- Covers the part of a heated wash tank that runs on behind the cabinet, and carries the pump.
- Datum: turntable's axis, x right, y to the rear, z from the floor.
- Tank walls: top edges at z 430, outer faces at x ±470 and y 1020. Forward of y 370 the side walls rise past the deck, inner faces x ±467.
- Cabinet back: y 470 between x ±343, then 45° forward to the sides.
- Stiffening bars below, 8 thick: one along y 820, one along x -49.
- Pump: 624 N on a 478 × 310 plate centred at (210, 655). Its parts below, x 22 to 433 and y 542 to 768, go in from above.
- Chip basket lifts out at x -443 to -77, y 513 to 779.
- Oil disc: 300 across, 2 thick, centre (-270, 880), z 480.
- The floor is raked from behind the pump.
- Steam below, 60 to 80 °C; 150 a year.

Everything that enters this part of the tank from above sets an opening here, so the deck is one flat laser-cut blank of S235 with all of them cut in one go.

- Pump: 440 × 260, so the unit lifts out with its discharge elbow still on.
- Basket: 385 × 304, which leaves 9.5 mm at each side of it.
- Rake: 400 × 140 behind the pump.
- Disc: a slot of 300 × 14. The disc is 2√(150² − 50²) = 283 mm wide at the underside and has 6 mm free on each face.

The strips left between the pump's opening and its two neighbours are about 62 mm wide, and each lies over a stiffening bar.

At 4 mm the plate holds the pump easily: half its weight on the front strip gives 312 × 55 / (478 × 4²/6) = 13 MPa.

The sides land on the tank walls' edges, and a 3 mm step at y 370 lets the rising walls pass. The top is coated; the underside stays bare.

CAD program (CadQuery, mm):

```python
"""Deck. Its underside is on z = 0, which is 430 above the floor; x and y are from the turntable's axis."""

import cadquery as cq

HALF = 470  # half the width, and the table's axis to the front and back
WALL = 3
PLATE = 4  # deck
INNER = HALF - WALL
SIDE_END = 345  # rear edge of the cabinet's side
WALL_CORNER = 25  # radius where the cabinet's side rises from the tank's
REAR_FACET = 343  # half the cabinet's back
TANK_REAR = 1020
BASKET_HATCH = (-260, 643, 385, 304)  # middle and size
SLUDGE_HATCH = (215, 917, 400, 140)
PUMP_HATCH = (215, 655, 440, 260)
DISC_D = 300
DISC_X = -270
DISC_Y = 880


def pad(width, length, height, corner, middle=(0, 0, 0)):
    return (
        cq.Workplane("XY", origin=middle)
        .box(width, length, height, centered=(True, True, False))
        .edges("|Z")
        .fillet(corner)
    )


tip, notch = SIDE_END + PLATE + 1, SIDE_END + WALL_CORNER
right = [(REAR_FACET, HALF), (HALF + REAR_FACET - tip, tip), (INNER, tip), (INNER, notch), (HALF, notch), (HALF, TANK_REAR)]
deck = cq.Workplane("XY").polyline(right + [(-x, y) for x, y in right[::-1]]).close().extrude(PLATE)
for x, y, width, length in (BASKET_HATCH, SLUDGE_HATCH, PUMP_HATCH):
    deck = deck.cut(pad(width, length, PLATE, 6, (x, y, 0)))
deck = deck.cut(pad(DISC_D, 14, PLATE, 6, (DISC_X, DISC_Y, 0)))

result = deck
```
